Design the coloured ring of a plush cat's eye. Measure from its back, which lies flat on a felt surround.

A black stud forms the pupil and holds the ring down. Its head is 13 mm across, starts 1.2 mm above the felt and ends in a dome 6 mm above it, part of a ball of 10.6 mm radius. The stud's stem is 5 mm thick and widens to 6.4 mm over the last 0.7 mm below the head. It runs on through felt and fur to a lock behind the face.

The felt reaches only 9 mm from the stem's axis at its nearest edge, and the ring must not overhang it. The eye must look like one smooth, shiny dome. A child may get hold of the ring's edge and pull with 90 N. Two in each cat: 40,000 a year.

The ring continues the pupil's ball, so both read as one dome. At 18 mm across it just reaches the felt's nearest edge, and there the ball has come down to a rim 1 mm high.

Polystyrene takes a high gloss and a clean colour from the mould. It is brittle, so the load path matters. A 1.2 mm floor runs in under the pupil's head, and a pull on the edge presses this floor against the stud. 90 N sheared round the 13 mm head is 90 / (π × 13 × 1.2) = 1.8 MPa on average. A pull on one side also bends the ring, which is to be tested.

The pocket for the pupil is 13.2 mm wide, which leaves 0.1 mm all round: enough to assemble, and hardly visible. The stem's hole is 5.2 mm and opens to 6.6 mm at the floor's top, so the stud's thickened root does not hold its head off the floor. Every face can be released straight from a two-part mould.

The part in OpenSCAD (millimetres):

```openscad
// Eye iris.

$fn = 96;

eps = 0.01;
STEM_HOLE = 5.2;
IRIS = 18;
PUPIL = 13;
EYE_DOME = 6;
IRIS_FLOOR = 1.2;
DOME_R = (pow(IRIS, 2) / 4 + pow(EYE_DOME - 1, 2)) / (2 * (EYE_DOME - 1));
STEM_ROOT = 0.7;

// Iris and pupil together: a rim 1 high under a ball's cap.
module eye_dome() {
    steps = 32;
    rim_angle = asin(IRIS / 2 / DOME_R);
    cap = [for (i = [steps:-1:0])
        let (a = rim_angle * i / steps)
        [DOME_R * sin(a), EYE_DOME - DOME_R + DOME_R * cos(a)]];
    rotate_extrude()
        polygon(concat([[0, 0], [IRIS / 2, 0]], cap));
}

difference() {
    eye_dome();
    translate([0, 0, IRIS_FLOOR])
        cylinder(r = PUPIL / 2 + 0.1, h = EYE_DOME);
    translate([0, 0, -eps])
        cylinder(d = STEM_HOLE, h = EYE_DOME);
    translate([0, 0, IRIS_FLOOR - STEM_ROOT - eps])
        cylinder(r1 = STEM_HOLE / 2 - eps, r2 = STEM_HOLE / 2 + STEM_ROOT + eps,
                 h = STEM_ROOT + 2 * eps);
}
```
